A hollow sheet-steel post carries the hinged head of a cooking machine, and this part closes its lower end and ties it to the deck. Datum is the post's upright axis. The post's inner faces lie at x = ±28 mm and at y = -28 and +29 mm.

Four M6 bolts come up from below at x = ±18, y = ±19 mm, through 6.8 mm of deck, stiffener and washers. The post must return to its place within a few hundredths, on two 5 mm pins at x = 0, y = ±21.5 mm. Cables rise on the axis through a rubber grommet, whose 26 mm flange stands 0.6 mm higher than this part's underside. A hand pushing the open head puts 41 N m of tilt on the joint. Steam and wash water reach the outside; a 2 mm silicone gasket under this part and the post's walls, held at 1.6 mm by the washers, keeps them out. Yearly need: 2,000.

The tilt of 41 N m over bolts 36 mm apart puts about 41 / 0.036 / 2 = 570 N on each bolt of a pair. That is light for M6, so thread length and flatness set the thickness. A 6 mm plate gives one diameter of thread, and a 14 mm bolt fills it after passing 6.8 mm of stack.

The blank is 56 × 57 mm, laser cut from 304 to fit inside the post's walls, where it is welded all round. A 28 mm hole clears the grommet's flange by 1 mm at the side.

The post's walls end level with the plate's underside, so the weld lies where the gasket seals, and is ground flush. Welding pulls a small plate out of true. The bolt holes are therefore tapped, and the two dowel holes reamed to 4.98 mm, after the post is welded, in a jig that locates on the hinge bore. The dowels press in and stay with the post. The narrowest land, between a dowel hole and the plate's edge, is 4 mm.

The part in CadQuery (millimetres):

```python
"""Post foot."""

import cadquery as cq

CHEEK_R = 30
POST_W = 62
POST_T = 2
SIDE_T = 3
POST_FOOT_T = 6
POST_BOLTS = [(x, y) for x in (-18, 18) for y in (-19, 19)]
POST_PORT = 28
POST_DOWEL, POST_DOWELS = 5, [(0, y) for y in (-21.5, 21.5)]  # for the two pins that set the post's place on the deck

result = (
    cq.Workplane("XY")
    .center(0, (SIDE_T - POST_T) / 2)
    .rect(2 * (CHEEK_R - POST_T), POST_W - POST_T - SIDE_T)
    .extrude(POST_FOOT_T)
    .faces(">Z")
    .workplane(origin=(0, 0, POST_FOOT_T))
    .hole(POST_PORT)
    .pushPoints(POST_BOLTS)
    .hole(6)
    .faces(">Z")
    .workplane(origin=(0, 0, POST_FOOT_T))
    .pushPoints(POST_DOWELS)
    .hole(POST_DOWEL - 0.02)
)
```
